- Rail along the side of a crash sled on which two high-speed cameras are clamped, anywhere along it and at any tilt.
- Two split blocks hold it. Each is 180 long with a seat of 130 diameter, and their outer ends are 3,000 apart.
- End plugs with 10 mm flanges are welded on and finish flush with the blocks.
- Each block has a 20 mm dowel in the middle of its length that points at the tube's axis from the sled's side, to stop endwise slip. The blocks are welded to a frame, so their distance strays a little.
- Each camera pulls with 7.1 kN along the tube at 80 g, 298 below its axis.
- Low mass matters, as the sled must accelerate it.
- Indoors. Eight a year.

A round tube gives both adjustments at once: the mounts slide and turn on the same surface. The seats fix its diameter at 130. With a wall of 8, one camera's 7.1 kN at 298 below the axis bends it with 2.1 kN m, or 24 MPa. Both at the same place would give 48.

The material is 6061, since the plugs are welded on and the tube rides at 80 g. It weighs about 25 kg; in steel it would be nearly three times that.

It is sawn to 2,980, which with two 10 mm flanges makes the 3,000 between the blocks' outer ends. Two holes, 2,820 apart, go through one wall only, for the dowels. They are 20.5 wide and are marked off from the finished frame, because the welded blocks never stand exactly where drawn.

CAD program (build123d, mm):

```python
"""Camera tube."""

from functools import cache
from build123d import *

X = Vector(1, 0, 0)
Y = Vector(0, 1, 0)
DECK_L = 3500
TUBE = dict(d=130, wall=8)
TUBE_Y = 250
PLUG_T = 10
TIP_L = 180
DOWEL = 20
TUBE_L = DECK_L - 2 * TUBE_Y
ALU = "aluminium 6061-T6"
BLACK = "#1a1a1c paint"
PIECES, MAKERS = {}, {}


def made(name, material, finish, **more):
    """Lists a piece that the shop makes."""
    return listed(name, {"folder": name.lower().replace(" ", "_"), "material": material, "finish": finish, **more})


def listed(name, entry):
    def enter(maker):
        PIECES[name], MAKERS[name] = entry, cache(maker)
        return MAKERS[name]

    return enter


UPRIGHT = (Align.CENTER, Align.CENTER, Align.MIN)


def boss(points, way, d, length, mode=Mode.ADD):
    with Locations(*[Plane(p, z_dir=way).location for p in points]):
        Cylinder(d / 2, length, align=UPRIGHT, mode=mode)


def drill(points, way, d, depth):
    boss(points, way, d, depth, Mode.SUBTRACT)


def stock(size):
    """The section of a bar (w, h or d) or, with a wall, of a tube."""
    wall = size.get("wall")
    with BuildSketch() as section:
        if "d" in size:
            Circle(size["d"] / 2)
            if wall:
                Circle(size["d"] / 2 - wall, mode=Mode.SUBTRACT)
        elif wall:
            RectangleRounded(size["w"], size["h"], size["r"])
            if size["r"] > wall:
                RectangleRounded(size["w"] - 2 * wall, size["h"] - 2 * wall, size["r"] - wall, mode=Mode.SUBTRACT)
            else:
                Rectangle(size["w"] - 2 * wall, size["h"] - 2 * wall, mode=Mode.SUBTRACT)
        else:
            Rectangle(size["w"], size["h"])
    return section.sketch


def lying(size, start, end):
    """A length of stock along y."""
    extrude(Plane.XZ.offset(-start) * stock(size), end - start, dir=Y)


def about(size):
    return -size / 2, size / 2


@made("Camera tube", ALU, BLACK)
def make_camera_tube():
    with BuildPart() as tube:
        lying(TUBE, *about(TUBE_L - 2 * PLUG_T))
        drill([(0, y, 0) for y in about(TUBE_L - TIP_L)], -X, DOWEL + 0.5, TUBE["d"] / 2)  # marked off from the welded frame
    return tube.part


result = make_camera_tube()
```
